Design the dust tub of a robot vacuum. Datum: the robot's axis and the floor, y forward. It stands on a floor at z 15.5 and lifts straight up through an opening of x ±103, y -83.5 to -12.5.

- Guides up to z 32: x ±95.3, y -77.4 and -18.6.
- Front: a soft lip seals round a 66 × 15 mm inlet, centred at z 30.5, with its end at y -19.2.
- Rear: foam round x ±50, z 23 to 64, squeezed from 4 to 2.7 mm, seals on a plane through y -78 at z 74 that leans 1° forward going down.
- Inside, before the outlet: a filter 110 wide, 57 high and 10 thick. Its front rails lean as wedges, its 2 mm gasket wants 1.4, and its catches click under an edge at z 63.
- A separate lid seals on the rim at z 74. Its 13 mm wide barbs catch at z 62, x ±97.4, y -48. Its two finger wells hang into the tub to z 64.4, within x ±26, y -63 to -21.

It holds 400 ml or more, 2 N of dust, which mustn't fall out of the inlet when carried. The owner should see how full it is. 100,000 a year.

Clear polycarbonate shows the dust and survives a drop. The tub is 192 × 60 mm under its rim and 196 × 64 mm over it, with 2 mm walls and 1° of draft. The draft matches the leaning rear seal, and as the tub rises its walls ease off both seals, by 1 mm over its whole height. Both still rub until the foot has passed, as the foam is squeezed by 1.3 mm. The foot's edge is rounded by 3 mm, which leads it past them on the way in.

Behind the inlet stands a chimney, 74 mm wide and open at z 46, 8 mm above the inlet's upper edge. Air and dirt pass over it, and what has settled below stays in by itself. That is only about 220 ml. Loose dust above it would fall back, so the chimney alone would miss the need by 180 of the 400 ml. A silicone flap, 73 × 14 mm, therefore lies on the chimney's rim at z 46. With it the room above counts too, about 235 ml beside the filter and the lid's finger wells, less 11 ml for the flap's swing: 220 + 235 - 11 = 444 ml.

The flap is a piece of its own, asked of the soft lip's designer: 1.2 mm thick, 50 Shore A, with a root strip that lies on the front wall from z 47.6 to 54. Four studs on the strip are pulled from inside through slots in the wall at z 51, and fill them. Their heads may stand out by 0.8 mm, as the robot's next wall is 1.3 mm away. The air lifts the flap, and upright it reaches z 60, below the lid's finger wells. There it leans back by 1° with the wall, so its weight alone may not bring it down: its hinge is a web, 0.3 mm thick and 2.5 mm long. Strip, web and flap are moulded flat, as if the flap hung down, so the web presses it onto the rim and springs it shut when the fan stops. Less than 0.1 kPa lifts the empty flap. Whether fluff can hold it open in a full tub must be tried on the first mouldings.

Two cheeks with lips meet the filter's wedge rails and press it onto its gasket. The outlet, 98 × 39 mm, has its upper edge at z 63 for the catches. Three short ribs on each end wall give the lid's barbs a ledge at z 62. The two windows need a slide each in the mould; the inlet's also makes the flap's slots.

The part in build123d (millimetres):

```python
"""Bin."""

import math
from build123d import *

def both(*points):
    """Each point on the right, then on the left."""
    return [(side * x, y) for x, y in points for side in (1, -1)]


def polar(r, angle, centre=(0, 0)):
    return (centre[0] + r * math.cos(math.radians(angle)), centre[1] + r * math.sin(math.radians(angle)))


def slope(angle):
    return math.tan(math.radians(angle))


DRAFT = 1
RIB_DRAFT = 0.5
CORNER_R = 1
FLOOR_TOP = 15.5
THROAT_Z, THROAT_W, THROAT_R = 30.5, 51, 7.5  # height, length of its straight part, half height
BIN_X = 96
BIN_Y = (-78, -18)
BIN_TOP = 74
BIN_WALL = 2
BIN_LATCH_Z = 62
BIN_FLANGE = 2.2
FILTER_W = 110
FILTER_T = 10
FILTER_GAP = 1.4
MOUTH_X, MOUTH_Z = 50, (23, 64)
FLAP_STUDS, FLAP_Z = (-27, -9, 9, 27), 51  # they hold the silicone flap that lies on the chimney
REARWARD = Rot(90, 0, 0)  # for the windows, which are cut along y: their z points to the rear, their y up


def rect(x0, x1, y0, y1, r=0, mirrored=False):
    """A rectangle between these lines, with round corners; mirrored: also on the other side of x = 0."""
    centre = ((x0 + x1) / 2, (y0 + y1) / 2)
    with BuildSketch() as sketch:
        with Locations(*(both(centre) if mirrored else [centre])):
            RectangleRounded(abs(x1 - x0), abs(y1 - y0), r) if r else Rectangle(abs(x1 - x0), abs(y1 - y0))
    return sketch.sketch


def hull(*circles):
    """The outline of a band drawn round circles (x, y, r), given anticlockwise."""
    ways = [math.degrees(math.atan2(b[1] - a[1], b[0] - a[0]) - math.acos((a[2] - b[2]) / math.dist(a[:2], b[:2]))) for a, b in zip(circles, circles[1:] + circles[:1])]
    with BuildSketch() as sketch:
        with BuildLine():
            for k, (x, y, r) in enumerate(circles):
                before, after, following = ways[k - 1], ways[k], circles[(k + 1) % len(circles)]
                CenterArc((x, y), r, before, (after - before) % 360)
                Line(polar(r, after, (x, y)), polar(following[2], after, following))
        make_face()
    return sketch.sketch


def oval(length, r, at=(0, 0)):
    return hull((at[0] - length / 2, at[1], r), (at[0] + length / 2, at[1], r))


def pad(outline, z0, z1, draft=DRAFT, mode=Mode.ADD, on=Location()):
    """Extrudes the outline from z0 to z1; the draft narrows it toward z1."""
    return extrude(outline.moved(on * Pos(0, 0, z0)), abs(z1 - z0), dir=Plane(on).z_dir * math.copysign(1, z1 - z0), taper=draft, mode=mode)


def pocket(outline, z0, z1, draft=DRAFT, on=Location()):
    return pad(outline, z0, z1, draft, Mode.SUBTRACT, on)


def round_pad(outline, z0, z1, r, draft=DRAFT, mode=Mode.ADD):
    """A pad whose edge at z1 is rounded."""
    with BuildPart() as body:
        pad(outline, z0, z1, draft)
        fillet(body.edges().filter_by_position(Axis.Z, z1 - 0.01, z1 + 0.01), r)
    return body.part if mode == Mode.PRIVATE else add(body.part, mode=mode)


def roots(body, z):
    """The inside corners in which walls stand on the level z."""
    return body.edges().filter_by_position(Axis.Z, z - 0.01, z + 0.01).filter_by(lambda edge: edge.is_interior)


BIN_MIDDLE = sum(BIN_Y) / 2
BIN_FLOOR = FLOOR_TOP + BIN_WALL


def bin_outline(more=0):
    return rect(-BIN_X - more, BIN_X + more, BIN_Y[0] - more, BIN_Y[1] + more, 8 + more)


def bin_room():
    return round_pad(bin_outline(-BIN_WALL), BIN_TOP, BIN_FLOOR, CORNER_R, mode=Mode.PRIVATE)


def bin_windows():
    """The dirt's way in and the air's way out."""
    inlet = pad(oval(THROAT_W, THROAT_R, (0, THROAT_Z)), -BIN_Y[1] + 5, -30, 0, Mode.PRIVATE, REARWARD)
    outlet = pad(rect(-MOUTH_X + 1, MOUTH_X - 1, MOUTH_Z[0] + 1, MOUTH_Z[1] - 1, 3), -BIN_Y[0] - 5, 130, 0, Mode.PRIVATE, REARWARD)
    return inlet - bin_room(), outlet - bin_room()


FILTER_Y = BIN_Y[0] + BIN_WALL + (BIN_TOP - BIN_FLOOR) * slope(DRAFT)  # the foot of the wall on which the filter lies

with BuildPart() as tub:
    round_pad(bin_outline(), BIN_TOP, FLOOR_TOP, CORNER_R + BIN_WALL)  # the round leads it past the foam and the soft lip
    pad(bin_outline(BIN_FLANGE), BIN_TOP, BIN_TOP - 2, 0)
    fillet(roots(tub, BIN_TOP - 2), CORNER_R)
    for y in (-5, 0, 5):  # the lid's latches catch under these
        pad(rect(BIN_X - 1, BIN_X + BIN_FLANGE - 0.05, BIN_MIDDLE + y - 0.7, BIN_MIDDLE + y + 0.7, mirrored=True), BIN_TOP - 2, BIN_LATCH_Z, RIB_DRAFT)
    with BuildPart(mode=Mode.SUBTRACT) as room:
        pad(bin_outline(-BIN_WALL), BIN_TOP, BIN_FLOOR)
        with BuildPart(mode=Mode.SUBTRACT):  # a chimney behind the inlet keeps the dirt in
            half = THROAT_W / 2 + THROAT_R + 4
            pad(rect(-half, half, BIN_Y[1] - 17, 0, 5), BIN_FLOOR, 46, RIB_DRAFT)
            pocket(rect(-half + 1.5, half - 1.5, BIN_Y[1] - 15.5, 5, 3.5), 46, BIN_FLOOR, RIB_DRAFT)
        x, y = FILTER_W / 2 + 0.1, FILTER_Y + FILTER_GAP + FILTER_T + 0.02
        pocket(rect(x, x + 2.2, BIN_Y[0], y + 2.2, mirrored=True), BIN_FLOOR, BIN_TOP - 4, RIB_DRAFT)  # cheeks for the filter
        upright = room.edges().filter_by(lambda edge: edge.bounding_box().size.Z > 20).filter_by_position(Axis.X, -x - 3, x + 3)
        fillet(upright - upright.filter_by_position(Axis.Y, FILTER_Y + 1, BIN_Y[1] - 5), CORNER_R)  # where they join the walls
        fillet(room.edges().filter_by_position(Axis.Z, FLOOR_TOP, BIN_FLOOR + 0.01), CORNER_R)
    pad(rect(x - 3.5, x + 1.5, y, y + 2.2, mirrored=True), BIN_FLOOR, BIN_TOP - 4, RIB_DRAFT)  # their lips wedge it onto its gasket
    add(bin_windows(), mode=Mode.SUBTRACT)
    for x in FLAP_STUDS:  # slots in the front wall, 5 x 2
        pocket(oval(3, 1, (x, FLAP_Z)), -BIN_Y[1] + 5, 0, 0, REARWARD)

result = tub.part
```
